- One half of a decorative knee guard round the top of a toy robot's rigid leg. It covers the leg's right side; its counterpart meets it at the leg's middle plane, x = 0.
- Datum: the hip's centre, z up.
- It sits on the shin's shell. At z = −18, −37 and −50 the shell's half width is 14.6, 16.5 and 18 mm, its front 16, 19 and 20.5 mm ahead, and its rear 15.6, 19 and 20.5 mm behind. The shell's top edge is at z = −20.4.
- The thigh, a cylinder 26.6 mm across, comes out of the shin's top.
- A screw in the shin, 6.5 mm forward at z = −27, is driven from the right through a 4.8 mm well, and must stay within reach.
- The torso's lower edge lies at z = −12.5, and the leg swings 12° both ways.
- Handled by children; no load but their fingers.
- 120,000 a year.

This guard carries nothing, so it is a thin ABS skin, painted silver and glued to the shin.

It follows the shin's surface with a 0.05 mm glue line and is 1.3 mm thick. At the top it turns inward over the shin's edge and stops 0.1 mm short of the thigh, which hides the joint between the two. A gap of 0.6 mm remains above the shin's edge.

The top lies at z = −18.65, about 6 mm under the torso. At 12° of swing its edge rises by some 4 mm and still passes. That edge is rounded to 1.5 mm for small hands.

The lower edge runs from about z = −48 in front up to −26 behind, which gives the look of a kneecap. A 5.1 mm hole over the shin's screw lets a driver through, so the leg can be opened without breaking the glue. Splitting the guard at x = 0 lets each half leave its mould sideways.

The model, in build123d:

```python
"""Knee right half."""

import math
from bisect import bisect
from functools import cache
from itertools import accumulate
from build123d import *

DRAFT = 1
GAP = 0.05
WELL = 4.8
SHIN = ((-62, 18.5, -20.5, 20.5, 2.6, 2.6, 0), (-50, 18, -20.5, 20.5, 2.6, 2.6, 0), (-37, 16.5, -19, 19, 2.5, 2.5, 0), (-18, 14.6, -16, 15.6, 2.2, 2.2, 0))
THIGH_R = 13.3
KNEE_Z = -20
GUARD_T = 1.35
GUARD = ((-26, -50), (-20, -48), (-15, -41), (-6, -34), (5, -29), (26, -24))
LEG_SCREW = (-6.5, -27)
CUT, COMMON = Mode.SUBTRACT, Mode.INTERSECT


def spot(axis, at, level):
    """The point at that level on the axis; at gives the other two coordinates, in the order x, y, z."""
    at = list(at)
    at.insert("xyz".index(axis), level)
    return Vector(*at)


def lean(start, end, draft):
    return abs(end - start) * math.tan(math.radians(draft))


def post(axis, at, start, end, d, draft=0):
    base = Plane(spot(axis, at, start), z_dir=spot(axis, (0, 0), end - start))
    if not draft:
        return Solid.make_cylinder(d / 2, abs(end - start), base)
    return Solid.make_cone(d / 2, d / 2 - lean(start, end, draft), abs(end - start), base)


def grown(points, by):
    """A polygon with its sides moved outward."""
    turn = math.copysign(1, sum(a[0] * b[1] - a[1] * b[0] for a, b in zip(points, [*points[1:], points[0]])))
    corners = []
    for k, p in enumerate(points):
        a, b = [Vector(v[1] - u[1], u[0] - v[0]).normalized() * turn for u, v in ((points[k - 1], p), (p, points[(k + 1) % len(points)]))]
        shift = (a + b) * (by / (1 + a.dot(b)))
        corners.append((p[0] + shift.X, p[1] + shift.Y))
    return corners


def prism(axis, points, start, end, draft=0, r=0, grow=0, at=(0, 0)):
    """A polygon, with corners of radius r."""
    ends = (start, grow), (end, grow - lean(start, end, draft))
    near, far = [[spot(axis, (u + at[0], v + at[1]), level) for u, v in grown(points, by)] for level, by in ends]
    walls = [(near[k - 1], near[k], far[k], far[k - 1]) for k in range(len(points))]
    solid = Solid(Shell([Face(Wire.make_polygon(corners)) for corners in (near, far, *walls)]))
    return solid.fillet(r, solid.edges().group_by(Axis((0, 0, 0), spot(axis, (0, 0), 1)))[1]) if r else solid


def pad(axis, us, vs, start, end, draft=0, r=0):
    return prism(axis, [(us[0], vs[0]), (us[1], vs[0]), (us[1], vs[1]), (us[0], vs[1])], start, end, draft, r)


def about(middle, half):
    return middle - half, middle + half


def over(line, top):
    """The polygon between a line of points and the height top."""
    return [*line, (line[-1][0], top), (line[0][0], top)]


def oval(axis, at, level, half, low, high, n_low, n_high, begin=51.5):
    """A closed outline; fullness 2 is an ellipse and 3 nearly a rounded box."""
    points = []
    for k in range(24):
        c, s = math.cos(turn := math.radians(15 * k + begin)), math.sin(turn)
        n = n_high if s > 0 else n_low
        r = (abs(c) ** n + abs(s) ** n) ** (-1 / n)
        points.append(spot(axis, (at[0] + half * r * c, at[1] + (high if s > 0 else -low) * r * s), level))
    return Wire([Edge.make_spline(points, periodic=True, parameters=list(range(25)))])


def row_at(rows, z):
    """The sizes at height z and their slopes, on curves through the rows that never overshoot them."""
    rates = [[(v - u) / (b[0] - a[0]) for u, v in zip(a, b)] for a, b in zip(rows, rows[1:])]
    slopes = [rates[0], *([2 * p * q / (p + q) if p * q > 0 else 0 for p, q in zip(a, b)] for a, b in zip(rates, rates[1:])), rates[-1]]
    k = max(i for i in range(len(rows) - 1) if i == 0 or rows[i][0] <= z)
    h = rows[k + 1][0] - rows[k][0]
    t = (z - rows[k][0]) / h
    ends = list(zip(rows[k], rows[k + 1], slopes[k], slopes[k + 1]))
    sizes = [(1 + 2 * t) * (1 - t) ** 2 * a + t * (1 - t) ** 2 * h * p + t * t * (3 - 2 * t) * b + t * t * (t - 1) * h * q for a, b, p, q in ends]
    return sizes, [p + (q - p) * t for a, b, p, q in ends]


@cache
def skin(rows, depth=0, widest=0):
    """The smooth solid through the rows, or what lies that deep under its surface."""
    heights = [rows[0][0] + (rows[-1][0] - rows[0][0]) * k / 400 for k in range(401)]
    line = [row_at(rows, z)[0][:2] for z in heights]
    run = [0, *accumulate(map(math.dist, line, line[1:]))]
    count, sections = 2 * len(rows) + 4, []
    for k in range(count + 1):
        z = heights[min(bisect(run, run[-1] * k / count - 1e-6), 400)]  # at even steps along the outline
        (_, half, front, rear, n_front, n_rear, x), slope = row_at(rows, z)
        inset = [depth * math.hypot(1, s) for s in slope[1:4]]
        sections.append(oval("z", (x, widest), z, half - inset[0], front + inset[1] - widest, rear - inset[2] - widest, n_front, n_rear))
    return Solid.make_loft(sections)


def mirrored(part, plane=Plane.YZ):
    with BuildPart() as other:
        add(part)
        mirror(about=plane, mode=Mode.REPLACE)
    return other.part


def knee_opening(grow=0):
    return post("z", (0, 0), KNEE_Z + 4, KNEE_Z - 4, 2 * (THIGH_R + 0.1 + grow))


@cache
def make_knee_left_half():
    with BuildPart() as guard:
        add(skin(SHIN, -GUARD_T))
        add(pad("z", about(0, 30), about(0, 30), -60, KNEE_Z + GUARD_T), mode=COMMON)
        fillet(guard.faces().sort_by(Axis.Z)[-1].edges(), 1.5)
        add(prism("x", over(GUARD, KNEE_Z + GUARD_T + 0.02), 0, 25, DRAFT), mode=COMMON)
        add(skin(SHIN, -GAP) & pad("x", about(0, 30), (-61, KNEE_Z + 0.2), -1, 25, DRAFT), mode=CUT)
        add(knee_opening(), mode=CUT)
    return guard.part


with BuildPart() as guard:
    add(mirrored(make_knee_left_half()))
    add(post("x", LEG_SCREW, 0, -25, WELL + 0.3), mode=CUT)  # a driver reaches the shin's screw

result = guard.part
```
